Two 5 mm steel plates, a hatch and the platform below it, are screwed together over a foam gasket that is 3 mm thick and must be squeezed to 2 mm, no more. A hard stop is needed along each long side, 40 a year in all. On each side the plates have three M6 screws in line, at 0, 204 and 419 mm from the rearmost. The foam's outer edge lies 9 mm inboard of that line, and the hatch's edge 8 mm outboard. Rain reaches the gap, and a generator stands on the hatch.

The stop's thickness is the gasket's squeezed height, so 2 mm sheet does the job as it comes. Laser cutting leaves that thickness untouched. A coating would add to it and chip under the screws, and the gap stays wet, so I use stainless 304 and leave it bare.

One strip for each side, 439 × 16 mm, replaces three loose washers that would have to be found and placed whenever the hatch comes off. It also carries the hatch between the screws. The 16 mm width reaches the hatch's edge on one side and stays 1 mm clear of the foam on the other.

The three holes are 6.6 mm, so the screws pass freely and the strip needs no fixing of its own. Its ends run 10 mm past the outer screws.

CAD program (build123d, mm):

```python
"""Hatch strip. y runs forward, and y = 0 lies 26 mm behind the rearmost screw."""

from build123d import *

thin_t = 2
clear_of = {3: 3.4, 4: 4.5, 5: 5.5, 6: 6.6, 8: 9, 10: 11, 12: 13}
strip_w = 16
hatch_ys = (26, 230, 445)
CUT = Mode.SUBTRACT


def holes(points, d):
    """Round holes in the sketch under way."""
    with Locations(*points):
        Circle(d / 2, mode=CUT)


def span(half_width, rear, front, corner):
    """A rounded rectangle on the centre line, from rear to front."""
    with BuildSketch() as s:
        with Locations((0, (rear + front) / 2)):
            RectangleRounded(2 * half_width, front - rear, corner)
    return s.sketch


rear = hatch_ys[0] - 10
screw_ys = hatch_ys

with BuildPart() as p:
    with BuildSketch():
        add(span(strip_w / 2, rear, hatch_ys[-1] + 10, 4))
        holes([(0, y) for y in screw_ys], clear_of[6])
    extrude(amount=thin_t)

result = p.part
```
